A pod for paved paths needs a cover under its chassis, to keep spray and stones off the floor's underside while letting air in; ten a year. It goes up against two level rails of a welded frame, 38.1 mm wide and centred at x = ±192.25, that take 4.2 mm tapping screws at y = 125, −160 and −520, all measured from the middle of the drive axle with y forward. Ahead the rails end at y = 268, and behind a cross beam starts at −582. From y = 145 forward the front bumper's arms lie against the rails' outer faces and hang 1.2 mm below the rails. Filter mats of 240 x 100 mm lie on its upper face, centred at y = 175 and −510; up to 128 m³/h passes the rear one. It must come off for washing the mats.

The tray carries only itself and its mats, so thin sheet will do: 1.9 mm 5052-H32, which stands up to road spray, laser cut. At 419 x 846 mm it weighs about 1.7 kg, light enough to hold up with one hand while the screws go in.

It is 418.6 mm wide and stops 4 mm short of the beam. At the full 422.6 mm over the rails' outer faces it would just fill the gap between the bumper's arms and could jam there, so it stays 2 mm clear of each arm.

Six 6.5 mm holes take the screws, with a 4.3 x 12 mm washer under each screw's head. Welding can put the rails 1 mm out, and 4.5 mm holes would leave the screws only 0.15 mm each way; these leave 1.15 mm.

Under each mat are two groups of eight slots, 80 x 6 mm. They lie wholly within the mat, so no air gets round the filter. They open 76 cm², and 128 m³/h through that is 4.7 m/s. The 5 mm bars between the slots hold up the foam and stop larger stones. The tray stays flat, so it needs no folding.

The model, in build123d:

```python
"""Undertray."""

from build123d import *

PLATE_X = 224
AXLE_PLATE_T = 12.7
BASE_TUBE = (38.1, 3.175)
UNDERTRAY_T = 1.9
RAIL_X = PLATE_X - AXLE_PLATE_T - BASE_TUBE[0] / 2
RAIL_OUT = RAIL_X + BASE_TUBE[0] / 2
INLET_Y = 175
UNDERTRAY_Y = (-578, 268)
UNDERTRAY_SCREWS = (-520, -160, 125)
UNDERTRAY_HOLE = 6.5  # wide, as the rails are welded; a 4.3 x 12 washer goes under each head
ARM_GAP = 2  # to the bumper's arm on each side
FAN_S = 80
FANS = [(-70, -510), (70, -510)]


def grid(xs, ys, z=0):
    return [Pos(x, y, z) for x in xs for y in ys]


def both(value):
    return -value, value


with BuildPart() as tray:
    with BuildSketch():
        with Locations((0, sum(UNDERTRAY_Y) / 2)):
            RectangleRounded(2 * (RAIL_OUT - ARM_GAP), UNDERTRAY_Y[1] - UNDERTRAY_Y[0], 10)
        with Locations(*grid(both(RAIL_X), UNDERTRAY_SCREWS)):
            Circle(UNDERTRAY_HOLE / 2, mode=Mode.SUBTRACT)
        with Locations(*FANS, *((x, INLET_Y) for x, _ in FANS)), GridLocations(0, 11, 1, 8):
            SlotOverall(FAN_S, 6, mode=Mode.SUBTRACT)  # air inlets
    extrude(amount=UNDERTRAY_T)

result = tray.part
```
